An electromagnet shakes the short track that feeds chip inductors into a taping machine. We need the foot that holds its core on the feeder's cast iron base.

Sizes in mm, from the core's centre line at the base's flat top:
- The core is a welded stack of electrical steel sheets, 58 long front to back and 20 wide underneath. Its poles stand 29.42 up; its height will be made to suit the foot.
- The base's top is 70 wide and reaches 61 forward and 49 back. It can be machined.
- Four counterbores of 11 diameter must stay uncovered. They lie 20.5 to either side, two of them 45 forward and two 21 back.
- The core is pulled upward 100 times a second, with about 26 N (0.3 T over 720 mm² of pole). The core must not work loose.
- Dry indoor use; 100 feet a year, without special tooling.

The core has to stay put under a pull that comes 100 times a second, so I weld it to a flat foot and screw the foot to the base. Mild steel S235 welds to the core's sheets. The outline and both holes are cut by laser, which needs no tool for 100 a year. Foot and core are painted together after welding, against rust. The foot's underside and the seats of the screw heads are masked, as paint there would creep and slacken the screws.

The plate is 82 x 26 x 4.76, with corners rounded 6. Its width leaves 3 beside the core on each side for the weld, and stays 2 clear of the counterbores.

Two 5.5 holes for M5 screws lie 70 apart, beyond the core's ends. An 8.5 screw head then clears the core by 1.75 and sits wholly on the plate. Both screws get threadlocker, so that the shaking doesn't turn them loose.

Each screw takes 13 N, 6 from the core's end. That bends the plate with 13 x 6 = 78 N mm, or 78 / (26 x 4.76² / 6) = 0.8 N/mm², which is very little for this steel.

The part in OpenSCAD (millimetres):

```openscad
// Feeder magnet foot.

$fn = 96;

eps = 0.01;

CLEARANCE_5 = 5.5;
magnet_leg = 18;  // width of the middle leg
magnet_stack = 20;
MAGNET_FOOT_T = 4.76;

// A rectangle about the z axis, extruded between two heights.
module slab(width, height, ends, radius = 0) {
    translate([0, 0, ends[0]])
        linear_extrude(ends[1] - ends[0])
            offset(r = radius)
                offset(delta = -radius)
                    square([width, height], center = true);
}

module foot() {
    difference() {
        slab(3 * magnet_leg + 28, magnet_stack + 6, [0, MAGNET_FOOT_T], 6);
        for (side = [-1, 1])
            translate([side * (3 * magnet_leg + 16) / 2, 0, -eps])
                cylinder(d = CLEARANCE_5, h = MAGNET_FOOT_T + 2 * eps);
    }
}

foot();
```
